The side frame of a sloping cabinet needs its inclined top member. Datum: the point where its axis meets that of the level top rail.

- The level rail is 30 mm square tube. A post carries its far end, with its axis 264 mm back from the datum; none stands under the datum itself. From the datum the new member falls at 29°.
- A vertical end sheet has its inner face 662.8 mm from the datum, measured level. Just inside it stands a 30 mm square post, whose top is cut to 29° to carry the member from below.
- A 1.5 mm skin lies on top of level rail and slope without a step.
- Two flat bars that carry the deck are welded to the inner side, 55.7 and 585.7 mm down the slope.
- Load per member: 25 kg of deck, and somebody leaning on the middle with 500 N.
- Welded, then stove-coated. 80 a year.

Leaning governs. No post stands under the corner, so level rail and slope bend as one beam between the two posts, 912 mm apart measured level. 500 N in the middle of the slope, 595 mm from one post and 317 from the other, gives 103 N m, and the deck adds 24. A 30 x 30 x 2 tube, section modulus about 1.8 cm³, sees some 71 MPa, or 76 at its vent hole. S235 is ample, and it welds to everything around it.

Taking the level rail's 30 mm section lets the corner be mitred: each tube is cut at half of 29°, 14.5°, so the two ends match and the skin passes over without a step. A square-cut end would leave a wedge-shaped gap to fill with weld.

The lower end is cut at 29° to the tube's square, which makes it vertical in place. It stops 1 mm short of the end sheet, so sawing errors don't push the sheet out. The underside stays whole there for the post.

Welding closes the tube, so a 4 mm hole in the middle of the underside lets the air out. Two saw cuts and one hole make the part.

The part in FreeCAD (millimetres):

```python
"""Wedge slope rail, drawn level: the origin is the datum, and x runs down the slope."""

import math
import FreeCAD as App
import Part
from FreeCAD import Vector

SKIN = 1.5
VENT_D = 4  # vented for welding
WEDGE_X = (1635, 2580)
WEDGE_KNEE = 1920
SLOPE = 29
COS = math.cos(math.radians(SLOPE))
WEDGE_TUBE, WEDGE_WALL, WEDGE_R = 30, 2, 3


def rounded_bar(start, end, side, r):
    """A square bar along x, centred on the axis, with rounded long edges."""
    bar = Part.makeBox(end - start, side, side, Vector(start, -side / 2, -side / 2))
    return bar.makeFillet(r, [e for e in bar.Edges if e.BoundBox.XLength > 1])


def square_tube(start, end, side, wall, r):
    outer = rounded_bar(start, end, side, r)
    inner = rounded_bar(start, end, side - 2 * wall, r - wall)
    vent = Part.makeCylinder(VENT_D / 2, wall, Vector((start + end) / 2, 0, -side / 2))
    return outer.cut(inner).cut(vent)


def knee_x(under):
    """Where flat top and slope meet, a given distance under both."""
    return WEDGE_KNEE - under * math.tan(math.radians(SLOPE / 2))


def wedge_tube(length, start=0, end=0):
    """A tube along x. Its ends are mitred through the axis; a positive angle lengthens the top."""
    a, b, half = math.tan(math.radians(start)), math.tan(math.radians(end)), WEDGE_TUBE
    tube = square_tube(-half, length + half, WEDGE_TUBE, WEDGE_WALL, WEDGE_R)
    outline = [(a * half, -half), (length - b * half, -half), (length + b * half, half), (-a * half, half)]
    points = [Vector(x, -half, z) for x, z in outline]
    mitred = Part.Face(Part.makePolygon(points + points[:1])).extrude(Vector(0, 2 * half, 0))
    return tube.common(mitred)


result = wedge_tube((WEDGE_X[1] - SKIN - 1 - knee_x(SKIN + WEDGE_TUBE / 2)) / COS, SLOPE / 2, -SLOPE)
Part.show(result)
```
